Where a drone's leg meets its landing skid, this fitting joins the two tubes. The datum is the point where their axes cross: x along the skid, y up the leg.

- Both tubes are 20 mm outside, aluminium, and meet at 90°. The skid runs through; the leg's foot ends on top of it, at y = 10.
- The leg has a 3 mm cross hole at y = 32, square to the skid, for a spring pin.
- The floor lies 15 mm below the skid's axis. The skid touches it only with the rubber caps at its ends, whose middles lie 190 mm beyond the legs. Its two legs stand 134 mm apart and lean 20° from upright, across the skid.
- Load: 98 N standing on each leg, and landings at 1 m/s with 5 J to pass through each. In flight the skid hangs on the fitting, and it gets dragged over stubble.
- Tubes must come out with hand tools after a crash.
- Mud, fertiliser, up to 40 °C.
- Yearly need: 12,000.

The thrust along the leg goes from tube to tube, because the leg's foot stands on the skid. The fitting has to keep the two square and together, against two loads. The lean turns a third of the floor's push sideways: 98 N × sin 20° = 34 N standing. And the floor pushes at the caps: 98 N × 0.19 m = 19 N·m standing, and in a hard landing at most the 135 N·m at which the skid tube, if of 7075-T6, itself yields (270 mm³ × 500 MPa). The skid's short stretch between its legs is stiffer than the leg and takes more than half of that, which leaves under 68 N·m for the stem. On its section modulus of about 900 mm³ that is 75 MPa at most. Moist PA6-GF30 bears about 100 MPa, so a moulding can do it.

It is a tee with walls of about 3 mm: a barrel 46 mm long round the skid, 13 mm in radius and so 2 mm clear of the floor, and a stem that ends at y = 45 and so holds 35 mm of the leg. A slit, 1.7 mm wide at the skid and 2.4 mm at the stem's top, splits it above the skid and leaves it closed underneath, where stubble drags. Four M3 screws draw the slit shut on both tubes, two beside the stem and two just above the barrel. Hexagonal pockets keep their lock nuts from turning, so one key opens it; the leg's pin is punched out.

A 3 mm hole at y = 32 takes the spring pin, so the skid still hangs on if the screws work loose. The bores are reamed to 20 mm, with a small lead-in where each tube enters, and webs brace the corner between barrel and stem.

The model, in build123d:

```python
"""Skid tee."""

import math
from build123d import *

DRAFT, RIB_DRAFT, LEAD_IN = 1, 0.6, 0.6
M3_CLEAR = 3.4
GEAR_D = 20
CLAMP_D = 26
SLIT = 1.6
LEG_PIN_D = 3
TEE_HALF, TEE_UP, TEE_EAR_D, TEE_EAR_H, TEE_SEAT, TEE_BORE_END = 23, 45, 9, 7, 3.5, 3
TEE_SCREWS, TEE_PIN = [(14.5, 39), (17.5, 14.5)], 32
LOCK_NUTS = {3: (5.5, 4), 4: (7, 5)}


def tan(degrees):
    return math.tan(math.radians(degrees))


def polar(radius, degrees):
    return radius * math.cos(math.radians(degrees)), radius * math.sin(math.radians(degrees))


TEE_EARS = [(side * x, y) for x, y in TEE_SCREWS for side in (1, -1)]
TEE_STEM = Plane((0, 0, 0), x_dir=(0, 0, 1), z_dir=(0, 1, 0))


def inset(points, by):
    """The polygon with every side moved inward."""
    corners = [Vector(p[:2]) for p in points]
    sense = math.copysign(1, sum(a.cross(b).Z for a, b in zip(corners, corners[1:] + corners[:1])))
    moved = []
    for before, corner, after, point in zip(corners[-1:] + corners, corners, corners[1:] + corners[:1], points):
        first, second = (Vector(0, 0, sense).cross(side).normalized() for side in (corner - before, after - corner))
        shifted = corner + (first + second) * (by / (1 + first.dot(second)))
        moved.append((shifted.X, shifted.Y, *point[2:]))
    return moved


def rounded(points, radius=0):
    """A flat polygon with round corners; a third number in a point is that corner's own radius."""
    corners, arcs, ends = [Vector(p[:2]) for p in points], [], []
    for before, corner, after, point in zip(corners[-1:] + corners, corners, corners[1:] + corners[:1], points):
        own = point[2] if len(point) > 2 else radius
        back, on = (before - corner).normalized(), (after - corner).normalized()
        reach = own / tan(back.get_angle(on) / 2)
        ends.append((corner + back * reach, corner + on * reach))
        arcs.append(Edge.make_tangent_arc(ends[-1][0], -back, ends[-1][1]) if own else None)
    sides = [Edge.make_line(a[1], b[0]) for a, b in zip(ends, ends[1:] + ends[:1])]
    face = Face(Wire([edge for pair in zip(arcs, sides) for edge in pair if edge is not None]))
    return face if face.normal_at().Z > 0 else -face


def tapered(points, levels, radius=0, plane=Plane.XY):
    """One outline lofted through levels of (height, how far it is drawn in)."""
    return Solid.make_loft([(plane.offset(z) * rounded(inset(points, by), radius)).outer_wire() for z, by in levels], ruled=True)


def drafted(points, start, end, angle=DRAFT, radius=0, plane=Plane.XY):
    """A prism that narrows from its start to its end."""
    return tapered(points, [(start, 0), (end, abs(end - start) * tan(angle))], radius, plane)


def parted(points, low, high, angle=DRAFT, radius=0, plane=Plane.XY):
    """A prism that narrows both ways from the parting plane."""
    return tapered(points, [(low, -low * tan(angle)), (0, 0), (high, high * tan(angle))], radius, plane)


def peg(diameter, start, end, angle=DRAFT):
    """A round boss or core along z that narrows from its start to its end."""
    return Solid.revolve(Plane.XZ * rounded([(0, start), (diameter / 2, start), (diameter / 2 - abs(end - start) * tan(angle), end), (0, end)]), 360, Axis.Z)


def box_points(x0, x1, y0, y1):
    return [(x0, y0), (x1, y0), (x1, y1), (x0, y1)]


def regular(apothem, sides):
    """A regular polygon with a flat toward +x."""
    return [polar(apothem / math.cos(math.pi / sides), 360 / sides * (k + 0.5)) for k in range(sides)]


def gear_core(mouth, end):
    """The tapered hole along z that the mould leaves for a leg or skid; it is drilled and reamed to the tube's size."""
    return peg(GEAR_D - 0.4, mouth, end, RIB_DRAFT)


def gear_bore(mouth, end):
    """The reamed bore along z, with a lead-in at its mouth."""
    return peg(GEAR_D, mouth, end, 0) + peg(GEAR_D + 2 * LEAD_IN, mouth, mouth + math.copysign(2 * LEAD_IN, end - mouth), 45)


def skid_tee_blank():
    """The tee as moulded: x runs along the skid and y up the leg. It is closed under the skid and slit above it; four screws draw it shut on both tubes."""
    (top_x, top_y), (low_x, low_y) = TEE_SCREWS
    web = [(low_x + 3, 0), (low_x + 3, low_y + 3, 2), (top_x, low_y + 9, 6), (top_x, top_y)]
    with BuildPart() as tee:
        Cylinder(CLAMP_D / 2, 2 * TEE_HALF, rotation=(0, 90, 0))
        add(TEE_STEM * peg(CLAMP_D - 0.6, 0, TEE_UP, 0))
        add(parted(web + [(-p[0], *p[1:]) for p in reversed(web)], -TEE_SEAT + 0.3, TEE_SEAT - 0.3))
        with Locations(*TEE_EARS):
            add([peg(TEE_EAR_D, 0, way * TEE_EAR_H) for way in (1, -1)])
            Cylinder(M3_CLEAR / 2, 2 * TEE_SEAT, mode=Mode.SUBTRACT)
            add([peg(5.9, TEE_SEAT, CLAMP_D, -DRAFT), drafted(regular(LOCK_NUTS[3][0] / 2 + 0.05, 6), -TEE_SEAT, -CLAMP_D, -DRAFT)], mode=Mode.SUBTRACT)
        add([Plane.YZ * gear_core(way * TEE_HALF, 0) for way in (1, -1)], mode=Mode.SUBTRACT)
        add([TEE_STEM * gear_core(TEE_UP, 0), drafted(box_points(-SLIT / 2, SLIT / 2, -TEE_UP, TEE_UP), GEAR_D / 4, TEE_UP, -RIB_DRAFT, plane=TEE_STEM)], mode=Mode.SUBTRACT)
    return tee.part


with BuildPart() as tee:
    add(skid_tee_blank())
    add([Plane.YZ * gear_bore(-TEE_HALF, TEE_HALF), TEE_STEM * gear_bore(TEE_UP, TEE_BORE_END)], mode=Mode.SUBTRACT)
    with Locations((0, TEE_PIN)):
        Cylinder(LEG_PIN_D / 2, CLAMP_D, mode=Mode.SUBTRACT)

result = tee.part
```
